Our benchtop liquid handler picks up 96 pipette tips or packed cartridges at once by pressing its probes down into them. We need the block that holds them ready.

It stands in a plate nest made for SBS plates of 127.76 x 85.48 mm. The nest measures 128.4 x 86.2 mm and has guides 5 mm high. Take the nest's floor as datum. Tips and cartridges hang by their collars in round 5.8 mm holes, 8 x 12 at 9 mm pitch, centred on the nest. Needles reach 29 mm below the tips' rims, inside the tips, so keep the space under the holes open. Raised needles pass 135 mm above the datum.

Each tip or cartridge takes 5 N to seat, all together and straight down. Users lift the block out by hand and wipe it with 70% ethanol. Drips of acetonitrile will also land on it. We build 300 instruments a year, with one block in each.

The block must carry 96 x 5 = 480 N, yet lift out easily. I mill it from acetal, which stands wiping with ethanol and drips of acetonitrile. At 300 a year it needs no mould.

The foot has the outline of an SBS plate, so it drops into the nest with 0.64 and 0.72 mm of total play. Above 36 mm the block steps in to 110 x 74 mm, which still leaves 2.6 mm outside the outer holes. It is 55 mm high.

A 30 mm deep hollow from below shortens the drilled holes from 55 to 25 mm and brings the weight down to 233 cm³ x 1.41 g/cm³ = about 330 g. Its 6.5 mm corner radii suit a cutter stout enough for that depth.

The drilled roof spans 72 mm. Through a row of holes 38 mm of material remains, so the stress is (480 x 72 / 8) / (38 x 25² / 6) = 1.1 MPa, which is low for acetal. Each end has a 52 x 20 mm window.

The part in CadQuery (millimetres):

```python
"""Seating station."""

import cadquery as cq

SBS_W = 85.48
SBS_L = 127.76
SBS_R = 3.2
PITCH = 9
SEATING_H, SEATING_HOLE, SEATING_WALL, COUNTERSINK = 55, 5.8, 10, 0.2  # tip hole 200

STAND = (True, True, False)

base = cq.Workplane("XY").box(SBS_W, SBS_L, 36, centered=STAND).edges("|Z").fillet(SBS_R)
top = (
    cq.Workplane("XY", origin=(0, 0, 36))
    .box(74, 110, SEATING_H - 36, centered=STAND)
    .edges("|Z")
    .fillet(2)
)
hollow = (
    cq.Workplane("XY")
    .box(72, SBS_L - 2 * SEATING_WALL, 30, centered=STAND)
    .edges("|Z")
    .fillet(6.5)
)
window = (
    cq.Workplane("XY", origin=(0, 0, 8))
    .box(52, SBS_L, 28 - 8, centered=STAND)
    .edges("|Y")
    .fillet(8)
)

station = base.union(top).cut(hollow).cut(window)

# tips and cartridges hang by their collars
result = (
    station.copyWorkplane(cq.Workplane("XY", origin=(0, 0, SEATING_H)))
    .rarray(PITCH, PITCH, 8, 12)
    .cskHole(SEATING_HOLE, SEATING_HOLE + 2 * COUNTERSINK, 90)
)
```
